- One of two toothed blades of hand pinking shears. Datum: pivot axis; x to the tip, y to the cutting side, z inward from this blade's outer face.
- Opposite blade: outer face at z = 10. It has 15 teeth, pitch 5 mm, 2.5 mm deep, 45-degree flanks, valleys from radius 20 mm, mid-height z = 5. Nearer the pivot its edge is plain.
- A spring presses the rows together with about 49 N at the first tooth and 13 N at the last.
- Bearing bush: spigot 9.04 x 1.45 mm. Its seat is at z = 1.85, 12 mm wide, x = -11 to 6.
- Disc spring, 12.5 mm across, bears at z = 0.25 and must stay centred.
- Handle: 10 mm thick, middle at z = 3.75, its front slanting from (-28, 0.5) to (-13.5, 12). Beside the finger hole it is a bar, y = -4 to 3.5.
- Loads: 150 N closing at x = -86; 480 N on the opening stop, against the other blade at 87.5 degrees.
- Damp hands; resharpened by grinding.
- 200,000 a year.

The teeth must reach past z = 5, yet a solid blade that deep would be heavy. I use 2 mm stainless 420 strip, blanked, with one edge turned up, then hardened and ground.

The row starts with a crest at 20 mm, to fill the other blade's valley. Its flanks are cones about the pivot, so they stay in their valleys as the blade swings. The row rises 0.65 mm to the tip, about what the blade should spring back under the edge load.

The bush's flat is ground 0.15 mm into the plate, which also clears the toe of the bend. A 12.7 mm recess, 0.25 mm deep, centres the spring.

Behind the pivot the tang steps 2.75 mm to the handle's middle and narrows into a tail that fits the bar. A 3.5 mm hole keys the handle. The neck has a 10 mm radius, because the squeeze bends the blade most there.

A lug on the flange, 1.2 mm above the teeth's mid-height, stops the opening steel on steel. Only the flange's outer face needs regrinding.

The part in FreeCAD (millimetres):

```python
"""Finger blade."""

import math
import FreeCAD as App
import Part
from FreeCAD import Vector

SHEET = 2
BEND_R = 3  # inside, the least that the strip bears
ROW_R, ROW_X, ROW_Y = 640, -15, 10.4  # the flange's curve, and where it lies furthest out; shut, the last teeth keep 1.4 in mesh
TIP_X, TIP_R, CORNER_R = 95, 1.5, 1
BACK = [(-14.5, -9), (60, -7.5), (TIP_X, -5)]  # an arc from heel to tip
SEAT_D = 9
FLAT_X, FLAT_Y, FLAT_DEEP = (-12, 6.5), 6.25, 0.15  # the bush's flat, ground in one holding with the teeth
MESH = 5  # from the outer face to the middle of the teeth
PITCH, TEETH, FIRST_TOOTH = 5, 15, 20  # the flanks meet at 90 degrees, and each crest fills the valley that it runs in; both are drawn without the wheel's R0.05
ROW_START = FIRST_TOOTH - PITCH / 4  # nearer the pivot the flanges are plain, and ride on each other, so that the teeth enter without a step
TOOTH_H = PITCH / 2
BOW = 0.65  # each row rises to its tip by about as much as the blade springs back under the edge pressure
TOP = MESH + TOOTH_H / 2 + BOW
RAKE, FACE_STOCK, FACE_END = 5, 0.1, -20  # the ground cutting face: its lean, its depth at the crests, its end
LUG_X = 8.3
LUG_L = 6
LUG_H = 1.2
CRANK_AT, CRANK_HEADING, CRANK_L = (-23, 7), 129, 10  # the tang steps over to the handle's middle
RUN_OUT, FLANGE_END = (-22, 9.5), (-38, 14)  # between these the flange is coined out flat and widens into the tang
NECK, NECK_R = (-28.8, 2.8), 10  # where the heel meets the tang
FINGER_TANG = [(-48.5, 17.5), (-45.5, 12), (-49, 5.5), (-59, 2), (-74, 2.3), (-74, -3), (-60, -2.2), (-44, 0)]
KEY_D = 3.5  # holes that key the plastic to the tang
FINGER_KEYS = [(-40, 8)]
GRIP, COVER = 10, 1.25  # the thickness, and the plastic over the blade's outer face
TANG_RISE = GRIP / 2 - COVER - SHEET / 2
TANG_TOP = TANG_RISE + SHEET
DISC_D = 12.5
RECESS_D, RECESS_DEEP = DISC_D + 0.2, 0.25  # ground into the finger blade: it centres the spring, and seats its rim all round
REACH = 125  # past every end of a blade
Z_AXIS = Vector(0, 0, 1)


def rounded(points, radii):
    """The edges of a polyline, with a radius (or 0) for each corner between its ends."""
    edges = []
    start = points[0]
    for before, corner, after, radius in zip(points, points[1:], points[2:], radii):
        if radius == 0:
            edges.append(Part.LineSegment(start, corner).toShape())
            start = corner
            continue
        back = (before - corner).normalize()
        ahead = (after - corner).normalize()
        inward = (back + ahead).normalize()
        half = back.getAngle(ahead) / 2
        setback = radius / math.tan(half)
        first = corner + back * setback
        middle = corner + inward * (radius / math.sin(half) - radius)
        last = corner + ahead * setback
        edges.append(Part.LineSegment(start, first).toShape())
        edges.append(Part.Arc(first, middle, last).toShape())
        start = last
    edges.append(Part.LineSegment(start, points[-1]).toShape())
    return edges


def along_row(section, end):
    """A section (y, z) carried along the flange's curve, from past the tip back to x = end."""
    first, last = (math.degrees(math.asin((x - ROW_X) / ROW_R)) for x in (TIP_X + 10, end))
    centre = Vector(ROW_X, ROW_Y - ROW_R, 0)
    return section.rotated(centre, Z_AXIS, -first).revolve(centre, Z_AXIS, first - last)


def flange_tool(lift, end):
    """What lies outside the flange's outer face (lift 0) or its inner face (lift SHEET)."""
    radius, face = BEND_R + SHEET - lift, ROW_Y - lift
    section = [
        (0, lift),
        (face, lift),
        (face, 3 * MESH),
        (5 * ROW_Y, 3 * MESH),
        (5 * ROW_Y, -MESH),
        (0, -MESH),
        (0, lift),
    ]
    edges = rounded([Vector(ROW_X, y, z) for y, z in section], [radius, 0, 0, 0, 0])
    return along_row(Part.Face(Part.Wire(edges)), end)


def plate_tool(lift):
    """What lies above the cranked plate's outer face (lift 0) or its inner face (lift SHEET)."""
    shift = lift * math.tan(math.atan2(TANG_RISE, CRANK_L) / 2)
    foot, crown = (-shift, lift), (CRANK_L - shift, TANG_RISE + lift)
    start = (-REACH, 3 * MESH)
    room = [start, (-REACH, lift), foot, crown, (REACH, crown[1]), (REACH, 3 * MESH), start]
    edges = rounded([Vector(x, -REACH, z) for x, z in room], [0, BEND_R + SHEET - lift, BEND_R + lift, 0, 0])
    tool = Part.Face(Part.Wire(edges)).extrude(Vector(0, 2 * REACH, 0))
    return tool.rotated(Vector(0, 0, 0), Z_AXIS, CRANK_HEADING).translated(Vector(*CRANK_AT, 0))


def flange_die():
    """What lies outside the flange, but for the wedge where it runs out into the tang."""
    corners = [RUN_OUT, FLANGE_END, (FLANGE_END[0] - SHEET, FLANGE_END[1]), (FLANGE_END[0] - SHEET, RUN_OUT[1]), RUN_OUT]
    outline = Part.makePolygon([Vector(x, y, TANG_RISE) for x, y in corners])
    wedge = Part.Face(outline).extrude(Vector(0, 0, 3 * MESH))
    return flange_tool(0, FLANGE_END[0]).cut(wedge)


def plan():
    """The blade's outline, with room for the flange, raised to TOP."""
    points = [BACK[-1], (TIP_X, FLANGE_END[1]), FLANGE_END, *FINGER_TANG, NECK, BACK[0]]
    radii = [0, 0, *[CORNER_R] * len(FINGER_TANG), NECK_R]
    back = Part.Arc(*[Vector(x, y, 0) for x, y in BACK]).toShape()
    edges = [back, *rounded([Vector(x, y, 0) for x, y in points], radii)]
    solid = Part.Face(Part.Wire(edges)).extrude(Vector(0, 0, TOP))
    for corner, radius in ((BACK[0], CORNER_R), (BACK[-1], TIP_R)):
        middle = Vector(*corner, TOP / 2)
        solid = solid.makeFillet(radius, [e for e in solid.Edges if e.CenterOfMass.isEqual(middle, 1e-4)])
    return solid


def bow(radius):
    return BOW * (radius / TIP_X) ** 2


def zigzag():
    """The row's profile (radius, height). It begins with a crest and the other blade's with a valley, so that each fills the other."""
    teeth = [(FIRST_TOOTH + i * PITCH / 2, (-1) ** i * TOOTH_H / 2) for i in range(2 * TEETH)]
    points = [(ROW_START, 0), *teeth, (ROW_START + TEETH * PITCH, 0)]
    return [(radius, MESH + height + bow(radius)) for radius, height in points]


def blade():
    """A plate with a toothed flange, a cranked tang and the lug."""
    teeth = zigzag()
    plain = teeth[0][1]

    # the flanks are cones about the pivot, so that they pass without jamming
    profile = [(0, plain), *teeth, (REACH, teeth[-1][1]), (REACH, 2 * MESH), (0, 2 * MESH), (0, plain)]
    flanks = Part.Face(Part.makePolygon([Vector(x, 0, z) for x, z in profile]))
    flanks = flanks.revolve(Vector(0, 0, 0), Z_AXIS, 135).rotated(Vector(0, 0, 0), Z_AXIS, -45)

    # behind the lug's place the flange is level with the tang
    # the lug's nose fits the inside of the other blade's bend
    lug_top = MESH + LUG_H
    nose_x = LUG_X - BEND_R + math.sqrt(BEND_R**2 - (lug_top - plain) ** 2)
    half = math.asin((lug_top - plain) / BEND_R) / 2
    y = -REACH / 4
    nose = Part.Arc(
        Vector(LUG_X, y, plain),
        Vector(LUG_X - BEND_R + BEND_R * math.cos(half), y, plain + BEND_R * math.sin(half)),
        Vector(nose_x, y, lug_top),
    )
    outline = [
        (nose_x, lug_top),
        (LUG_X - LUG_L, lug_top),
        (LUG_X - LUG_L - 2 * LUG_H, TANG_TOP),
        (-REACH, TANG_TOP),
        (-REACH, 0),
        (LUG_X, 0),
        (LUG_X, plain),
    ]
    sides = Part.makePolygon([Vector(x, y, z) for x, z in outline])
    rear = Part.Face(Part.Wire([nose.toShape(), *sides.Edges])).extrude(Vector(0, REACH / 2, 0))

    flange = Part.makeBox(TIP_X, REACH / 2, TOP, Vector(LUG_X, -REACH / 4, 0))
    flange = flange.cut(flanks).fuse(rear).common(flange_tool(SHEET, FLANGE_END[0] - SHEET))
    hollow = plate_tool(SHEET).cut(flange)

    edge = ROW_Y - FACE_STOCK
    foot = edge - TOP * math.tan(math.radians(RAKE))
    cutting_face = [(foot, 0), (ROW_Y + 1, 0), (ROW_Y + 1, TOP), (edge, TOP), (foot, 0)]
    ground = along_row(Part.Face(Part.makePolygon([Vector(ROW_X, y, z) for y, z in cutting_face])), FACE_END)

    flat = Part.makeBox(
        FLAT_X[1] - FLAT_X[0], 2 * ROW_Y, MESH, Vector(FLAT_X[0], FLAT_Y - 2 * ROW_Y, SHEET - FLAT_DEEP)
    )

    solid = plan().common(plate_tool(0))
    for tool in (flange_die(), hollow, ground, flat):
        solid = solid.cut(tool)
    for x, y in FINGER_KEYS:
        solid = solid.cut(Part.makeCylinder(KEY_D / 2, TOP, Vector(x, y, 0)))
    return solid.cut(Part.makeCylinder(SEAT_D / 2, TOP))


body = blade()

result = body.cut(Part.makeCylinder(RECESS_D / 2, RECESS_DEEP)).removeSplitter()
Part.show(result)
```
